A magnetic sensor rides near the end of a satellite's boom and needs a cover that holds it down and protects it without disturbing its readings.

Measure along the boom from its hinge axis, across from its centreline, and up from its outer face. The sensor is 8 mm wide and 4.3 mm high, from 163 to 211.8. Its plug is 11 mm wide and 7.3 mm high, from 162.5 to 168, and its lead leaves towards the hinge. Both have upright corners rounded to 1.6 mm, and the sensor is glued to the boom. The boom is 24 mm wide and 3 mm thick, with M2 threads at (±7, 173) and (±7, 220). A cable slot ends at 151.5, and other screw heads begin at 226.5. Nothing may stand more than 12 mm above the boom. Launch shakes the case at 53 g. Yearly need: one.

The cover must not be magnetic, which rules out ordinary steel. Aluminium 6061, milled from below and above, suits a single piece and is then painted.

The case is as wide as the boom, 24 mm, and runs from 160 to 226, just short of the next screw heads. Its height of 7.5 mm is just more than the plug's. A room 8.4 mm wide and 4.5 mm deep takes the sensor with 0.2 mm to spare on each side and above, under a 3 mm roof. At the hinge end a full-height notch, 11.4 mm wide, lets the plug and lead out. The room is open there and has play all round, so it is the glue that keeps the sensor still; the roof only stops it from lifting off.

The screw heads sink 2 mm into the top. Their counterbores pass 0.6 mm outside the room, so they don't break into it. M2 x 8 screws then reach 2.5 mm into the boom. Two of them pass 2 mm from the sensor, so the screws must not be magnetic either: titanium or brass, since even stainless screws are often slightly magnetic from cold forming.

Case and sensor weigh about 30 g. At 53 g that is 16 N, or 4 N a screw.

The part in CadQuery (millimetres):

```python
"""Magnetometer case."""

import cadquery as cq

CLEAR = {2: 2.4, 2.5: 2.9, 3: 3.4, 4: 4.5, 6: 6.6}  # ISO 273 medium
SINK = {2: (4.4, 2.0), 3: (6.5, 3.2), 4: (8.0, 4.2)}  # counterbores: diameter, depth
PLAY = 0.2
SEAM_R = 1.6
BOOM_W = 24
MAG_Y, MAG_L, MAG_H, MAG_SCREWS, MAG_SCREW_Y, MAG_PLUG = 160, 66, 7.5, (14, 47), 196.5, (11, 8)
MAG_ROOM = (8.4, 52, 4.5)

base = cq.Workplane("XY", origin=(0, MAG_Y, 0))

room = base.box(*MAG_ROOM, centered=(True, False, False)).edges("|Z").fillet(SEAM_R)
plug = (
    base.rect(MAG_PLUG[0] + 2 * PLAY, 2 * MAG_PLUG[1] + 2 * PLAY)
    .extrude(MAG_H)
    .edges("|Z")
    .fillet(SEAM_R)
)

case = (
    base.box(BOOM_W, MAG_L, MAG_H, centered=(True, False, False))
    .edges("|Z")
    .fillet(1)
    .cut(room)
    .cut(plug)
    .faces(">Z")
    .workplane(origin=(0, MAG_SCREW_Y, MAG_H))
    .rarray(*MAG_SCREWS, 2, 2)
    .cboreHole(CLEAR[2], *SINK[2])
)

result = case
```
